A welded steel stand carries a fast picking robot at its top, and each of these corner pieces stiffens the joint between an upright post and the level rail that meets it at 90°. Post and rail are 73 mm square steel tubes; the rail's underside is 1,982 mm above the floor, and the piece must lie flush with their outer faces. It may reach 300 mm along the rail and 750 mm down the post. The robot's reversing pushes each post sideways with about 50 N at 2,055 mm height, several times a second, for years. The stand is painted after welding and stands in a dry room. We need 240 a year.

The corner needs stiffness more than strength. I run the piece from 280 mm along the rail to 711 mm down the post, a lean of 21.5° from upright, which stays inside both limits. Its thrust is then about 50 × 2,055 / 711 / sin 21.5° = 394 N. A 54 mm square tube with 3.2 mm walls has about 627 mm² of section, so the stress is only 0.6 MPa.

S235 tube welds directly to the post and rail. At 54 mm it leaves 19 mm of their inner width free for a weld when the outer faces are flush.

Two saw cuts make the part. The post end is cut at 21.5° to the tube's axis and gives a joint 147 mm long; the rail end is 21.5° off square and gives 58 mm. The long edge measures 764 mm, the short one 606 mm. There are no holes or plates.

The model, in CadQuery:

```python
"""Brace."""

import math
import cadquery as cq

STAND_W = 1240
STAND_H = 2055
POST, TUBE_WALL, TUBE_R = 73.025, 4.76, 7
REAR_TOP, REAR_BEAM_H = 1975, 95.25
BRACE, BRACE_WALL, BRACE_R = 53.975, 3.175, 5
BRACES = {"Brace": (280, 21.5, STAND_H - POST), "Long brace": (400, 25, STAND_H - POST), "Rear brace": (240, 21.5, REAR_TOP - REAR_BEAM_H)}  # run, lean, height of the head
sin, cos, tan = (lambda a, f=f: f(math.radians(a)) for f in (math.sin, math.cos, math.tan))


def tube(w, h, length, wall=TUBE_WALL, r=TUBE_R):
    """Box tube along x, centred."""
    bore = cq.Workplane("XY").box(length, w - 2 * wall, h - 2 * wall).edges("|X").fillet(r - wall)
    return cq.Workplane("XY").box(length, w, h).edges("|X").fillet(r).cut(bore)


def brace_corners(name):
    """The brace in side view: its long edge starts on the post at x = 0."""
    run, lean, _ = BRACES[name]
    return [(0, -BRACE / 2), (run / sin(lean), -BRACE / 2), (run / sin(lean) - BRACE * tan(lean), BRACE / 2), (BRACE / tan(lean), BRACE / 2)]


def waste(corner, normal):
    """Block behind the plane through the corner, to saw off a tube's end."""
    plane = cq.Plane(origin=(*corner, 0), xDir=(0, 0, 1), normal=normal)
    return cq.Workplane(plane).rect(4 * STAND_W, 4 * STAND_W).extrude(-2 * STAND_W)


name = "Brace"

(foot, head, *_), lean = brace_corners(name), BRACES[name][1]
result = (
    tube(BRACE, BRACE, 2 * STAND_W, BRACE_WALL, BRACE_R)
    .cut(waste(foot, (sin(lean), -cos(lean), 0)))
    .cut(waste(head, (-cos(lean), -sin(lean), 0)))
)
```
